Please design the carrier for the flight electronics of a delivery drone. It must lift out in one go, since the power board lies below.

Datum: the centre of the circle of six rotors, on top of the frame's upper deck, y toward the nose. The deck's opening is 196 mm wide from y = -20 to 84, 112 wide from -127 to -20, 92 wide on to 93.5, and has a 20 mm wide notch back to -141. M3 nuts sit in the deck at (±105, -14), (±105, 5), (±105, 81) and (±38, -134).

On top go four gel mounts with M3 studs at (±43, ±35), and modules with M3 ears at (0, 46.5), (0, 89.5), (±90, 9.5), (±90, 78.5), (0, -83.5) and (0, -136.5). All weigh about 0.35 kg, at up to 2 g. Looms rise near y = -60 between x = ±39. The hatch above is 254 mm wide and runs from y = -144 to 176. One per aircraft, 80 a year.

A flat plate does this job: the loads are light, and everything bolts to one level. I laser-cut it from 1.5 mm 6061 and anodise it. No bends means no tooling, and it passes the hatch flat.

The outline follows the deck's opening and laps it by 13 mm at the wide sides, enough for the screws at x = ±105. At its largest it is 222 x 239 mm. Eight 3.4 mm holes meet the deck's nuts.

Mounts and modules get twelve 4.2 mm holes for pressed-in M3 nuts. Their bodies hang below the plate, inside the opening, so nobody has to hold a nut.

A window of 84 x 26 mm at y = -60 lets the looms through. Five more, under the boards and modules, save weight. The strips left between the middle windows are 20 and 28 mm wide and carry the gel mounts.

The model, in build123d:

```python
"""Avionics tray."""

from build123d import *

def both(points):
    """Each point, and its mirror image across x = 0."""
    return [(side * p[0], *p[1:]) for p in points for side in (1, -1)]


def grid(dx, dy, x=0, y=0):
    """The corners of a rectangle about (x, y)."""
    return [(x + i * dx / 2, y + j * dy / 2) for i in (1, -1) for j in (1, -1)]


def ears(module):
    """The two screw holes of a cased module."""
    x, y, _, length, _ = module
    return [(x, y + side * (length / 2 + EAR)) for side in (1, -1)]


CLEAR_M3 = 3.4
CLINCH = {3: (4.2, 6.3, 1.5), 4: (5.4, 7.9, 2)}  # shank, body, height
DECK_T = 1.5
TRAY_PLAN = [(46, -143), (59, -128), (59, -23), (111, -23), (111, 87), (56, 87), (47, 96)]
TRAY_WINDOWS = [(0, 0, 70, 54), (0, -60, 84, 26), (0, -110, 44, 36), (0, 68, 70, 26), *both([(86, 46, 26, 46)])]
TRAY_SCREWS = both([(105, -14), (105, 5), (105, 81), (38, -134)])
CARRIER_HOLES = grid(86, 70)
EAR = 4.5
COMPUTER, RECEIVER, MODEM, RADIO = (0, 68, 84, 34, 22), (90, 44, 44, 60, 14), (-90, 44, 44, 60, 14), (0, -110, 56, 44, 16)
UPPER_EARS = [hole for module in (COMPUTER, RECEIVER, MODEM, RADIO) for hole in ears(module)]


def whole(half):
    """A symmetric outline from its right half."""
    return [*half, *[(-x, y) for x, y in reversed(half)]]


def bosses(points, d, z0, z1, on=Location(), mode=Mode.ADD):
    """Cylinders from z0 to z1 at points of the plane on."""
    with Locations(*[on * Pos(x, y, (z0 + z1) / 2) for x, y in points]):
        Cylinder(d / 2, abs(z1 - z0), mode=mode)


def holes(points, d, z0, z1, on=Location()):
    bosses(points, d, z0, z1, on, Mode.SUBTRACT)


with BuildPart() as tray:
    with BuildSketch() as outline:
        Polygon(*whole(TRAY_PLAN), align=None)
        fillet(outline.vertices(), 4)
        for x, y, width, length in TRAY_WINDOWS:
            with Locations((x, y)):
                RectangleRounded(width, length, 6, mode=Mode.SUBTRACT)
    extrude(amount=DECK_T)
    holes(TRAY_SCREWS, CLEAR_M3, 0, DECK_T)
    holes(CARRIER_HOLES + UPPER_EARS, CLINCH[3][0], 0, DECK_T)

result = tray.part
```
